Two bevel pinion shafts drive the left and right rear wheels of a pipe crawler; one piece is to hold both in mesh. Datum: the rear axle's line, 15 mm above a flat pad in the body.

- Shafts: level with the axle, pointing forward, 11.25 mm each side of the middle. Each has two bearings, 10 x 19 x 5, starting 21 and 40 ahead.
- Load: up to 410 N across each shaft, 10 ahead.
- A motor plate closes the front at 43.5 ahead. It centres on the front bearings and takes two M3 screws, 9.5 above and below shaft height.
- Pad: 26 wide, from 24 behind to 24 ahead. M4 threads on the middle line, 3 ahead and 11 behind; 3 mm dowels 8 each side, 11 behind.
- Keep clear: chains 8 wide, centred 22 out, running 17.3 above and below the axle; sprockets of radius 18.8 there; gears of radius 13 beyond 16 out; two hexagon posts on the pad, 5.5 across flats, 9 each side and 20.4 behind.
- Dry gas inside. 300 needed yearly.

Gear mesh depends on where the two shafts sit, so both run in one block that dowels to the pad. It is milled from 6061-T6, with each pair of bearings in a single straight bore.

The bulkhead is 23.5 mm thick, from 20 to 43.5 mm ahead. A 1 mm lip with a 15.5 mm hole stops the rear bearing. The front bearing stands 1.5 mm proud and centres the motor plate. With 410 N on the pinion, the rear bearing takes 410 × 32.5 / 19 = 700 N, or 7 MPa on its seat.

The outline follows the bores at a radius of 12.5 mm, which leaves 3 mm of wall and 3.5 mm between them. That passes between the upper and lower chain runs. Its flanks come in at 45 degrees to a 28 mm foot, which clears the lower run and the gears. The foot is 4 mm thick and blends into the bulkhead with 6 mm radii.

The part in OpenSCAD (millimetres):

```openscad
// Motor bracket. Its origin lies under the rear axle, on the body's pad.

$fn = 96;
eps = 0.01;

PITCH = 0.5;  // M3
CLEAR = 4.5;  // M4
GRIP = 0.02;  // comes off the diameter of a seat that a bearing or pin is pressed into
LEAD = 0.5;
TYRE_D = 128;
AXLE_Z = TYRE_D / 2;
PAD_Z = 49;
MOTOR_X = 11.25;
PINION_BEARING_D = 19;
PINION_BEARING_AT = 21;
PINION_LIP_D = 15.5;
// the last bearings stand proud of the bulkhead and centre the motor plate
BULKHEAD_R = 12.5;
BULKHEAD_FACE = 20;
BULKHEAD_END = 43.5;
MOTOR_PLATE_SCREWS = [[0, -9.5], [0, 9.5]];
MOTOR_PLATE_TAP = 6.3;
FOOT_T = 4;
FOOT_END = 17;
FOOT_CHAMFER = 2;
FOOT_BLEND = 6;
FOOT_X = MOTOR_X + BULKHEAD_R * sqrt(2) - (AXLE_Z - PAD_Z);
FOOT_SCREWS = [[0, -3], [0, 11]];
FOOT_PINS = [[-8, 11], [8, 11]];
FOOT_PIN_D = 3.05;

axis_z = AXLE_Z - PAD_Z;
slant = BULKHEAD_R / sqrt(2);

function mirrored(right_half) = concat(
    right_half,
    [for (i = [len(right_half) - 1 : -1 : 0]) [-right_half[i][0], right_half[i][1]]]
);

module hole(d, depth) {
    translate([0, 0, -depth])
        cylinder(d = d, h = depth + eps);
}

// A blind metric thread, with its tapping hole.
module tapped(size, depth) {
    hole(size, depth);
    hole(size - PITCH, depth + 1.5 * PITCH + 0.05);
}

// The lead-in chamfer of a bore, or a countersink.
module mouth(d, size = LEAD) {
    translate([0, 0, -size])
        cylinder(r1 = d / 2, r2 = d / 2 + size + eps, h = size + eps);
}

module foot() {
    polygon(mirrored(concat(
        [[3 * MOTOR_X, -BULKHEAD_END], [3 * MOTOR_X, -BULKHEAD_FACE]],
        [for (a = [270 : -3.75 : 180])
            [FOOT_X + FOOT_BLEND + FOOT_BLEND * cos(a),
             -BULKHEAD_FACE + FOOT_BLEND + FOOT_BLEND * sin(a)]],
        [[FOOT_X, FOOT_END - FOOT_CHAMFER], [FOOT_X - FOOT_CHAMFER, FOOT_END]]
    )));
}

// The bracket seen along the axles, drawn in x and z.
module section() {
    hull() {
        for (x = [-MOTOR_X, MOTOR_X])
            translate([x, axis_z])
                circle(r = BULKHEAD_R);
        polygon(mirrored([[FOOT_X, 0], [MOTOR_X + slant, axis_z - slant]]));
    }
}

module body() {
    intersection() {
        union() {
            translate([0, 0, -eps])
                linear_extrude(FOOT_T + eps)
                    foot();
            translate([-3 * MOTOR_X, -BULKHEAD_END - eps, -eps])
                cube([6 * MOTOR_X, BULKHEAD_END - BULKHEAD_FACE + eps, 2 * axis_z + eps]);
        }
        translate([0, FOOT_END + eps, 0])
            rotate([90, 0, 0])
                linear_extrude(FOOT_END + BULKHEAD_END + eps)
                    section();
    }
}

difference() {
    body();

    translate([0, -BULKHEAD_END, axis_z])
        rotate([90, 0, 0]) {
            for (x = [-MOTOR_X, MOTOR_X])
                translate([x, 0, 0]) {
                    hole(PINION_BEARING_D - GRIP, BULKHEAD_END - PINION_BEARING_AT);
                    mouth(PINION_BEARING_D - GRIP);
                    hole(PINION_LIP_D, BULKHEAD_END - BULKHEAD_FACE + eps);
                }
            for (p = MOTOR_PLATE_SCREWS)
                translate(p)
                    tapped(3, MOTOR_PLATE_TAP);
        }

    for (p = FOOT_SCREWS)
        translate([p[0], p[1], FOOT_T])
            hole(CLEAR, FOOT_T + eps);
    for (p = FOOT_PINS)
        translate([p[0], p[1], FOOT_T])
            hole(FOOT_PIN_D, FOOT_T + eps);
}
```
